- This part joins the umbilical's termination to the lift column of a 13 t subsea vehicle. The whole vehicle hangs from it.
- Datum: the column's top face. The column is a stainless tube, 250 mm outside and 210 mm inside.
- On top: a 20 mm plate, then the termination's foot, 290 mm across. Twelve M20 bolts on a 230 mm circle pass through both from above and stick out 30 mm below the plate.
- Through the middle: two umbilical cores, 36 and 12 mm thick, each 58 mm from the axis on opposite sides.
- Load: 383 kN, up to 10 degrees off the upright in any direction, acting 410 mm above the datum.
- Always in seawater or spray.
- One a year.

The bolts point down at the column's wall, where there is no room for nuts, so the flange itself must hold the threads. It is a ring of 316, turned from thick tube and welded to the column.

It is 60 mm thick. The sideways 66 kN then acts 350 mm above its top face, giving 23 kN m. With the direct pull, the worst bolt sees about 65 kN. The twelve threads are 36 mm deep, so each bolt has its full 30 mm of engagement, one and a half diameters. Solid metal remains under the tap drill.

The 230 mm bolt circle lies over the middle of the column's wall, so the pull runs almost straight down.

The outside is 296 mm, which covers the termination's foot and leaves a 23 mm ledge for the weld round the column. The 170 mm bore passes both cores, the thicker of which reaches 76 mm from the axis.

The part in build123d (millimetres):

```python
"""Column flange."""

import math
from build123d import *

Z = Vector(0, 0, 1)
HANGING = (Align.CENTER, Align.CENTER, Align.MAX)


def on(origin, z, x=None):
    """A place whose z axis, and x axis if given, point these ways."""
    return Location(Plane(origin=origin, z_dir=z, x_dir=x))


def polar(radius, angle):
    return radius * math.cos(math.radians(angle)), radius * math.sin(math.radians(angle))


def circle_of(count, diameter, start=0):
    return [polar(diameter / 2, start + 360 * k / count) for k in range(count)]


def seats(points, z=0, way=1):
    """Mouths of holes in the face at z, which looks up (1) or down (-1)."""
    return [on((x, y, z), Z * way) for x, y in points]


PITCH = {4: 0.7, 6: 1, 8: 1.25, 10: 1.5, 12: 1.75, 16: 2, 20: 2.5, 24: 1.5}  # by thread size: coarse, but fine for M24
COLUMN_D = 250
COLUMN_WALL = 20
CROWN_D = 296
CROWN_BORE = 170
CROWN_T = 60
CROWN_BOLTS = circle_of(12, COLUMN_D - COLUMN_WALL, 15)


def drill(mouths, diameter, depth):
    with Locations(*mouths):
        Cylinder(diameter / 2, depth, align=HANGING, mode=Mode.SUBTRACT)


def tap(mouths, thread, depth, pitches=PITCH):
    """Blind tapped holes; the tap drill goes three pitches further."""
    drill(mouths, thread, depth)
    drill(mouths, round(thread - pitches[thread] + 0.01, 1), depth + 3 * pitches[thread])


def half_section(*points):
    """The half section of a round piece, from corners (r, z), or (r, z, chamfer), or (r, z, -radius)."""
    spots = [Vector(p[0], 0, p[1]) for p in points]
    cuts, edges = [], []
    for k, spot in enumerate(spots):
        size = points[k][2] if len(points[k]) > 2 else 0
        back, ahead = (spots[k - 1] - spot).normalized(), (spots[(k + 1) % len(spots)] - spot).normalized()
        half = math.radians(back.get_angle(ahead)) / 2
        reach = size if size >= 0 else -size / math.tan(half)
        cuts.append((spot + back * reach, spot + ahead * reach, size, spot + (back + ahead).normalized() * (size - size / math.sin(half)) if size < 0 else None))
    for (start, end, size, crown), following in zip(cuts, cuts[1:] + cuts[:1]):
        if size:
            edges.append(Edge.make_line(start, end) if size > 0 else Edge.make_three_point_arc(start, crown, end))
        edges.append(Edge.make_line(end, following[0]))
    return Face(Wire(edges))


def turned(*points):
    revolve(half_section(*points), Axis.Z)


with BuildPart() as part:
    turned((CROWN_BORE / 2, 0, 1), (CROWN_D / 2, 0, 1), (CROWN_D / 2, CROWN_T, 1), (CROWN_BORE / 2, CROWN_T, 1))
    tap(seats(CROWN_BOLTS, CROWN_T), 20, 36)

result = part.part
```
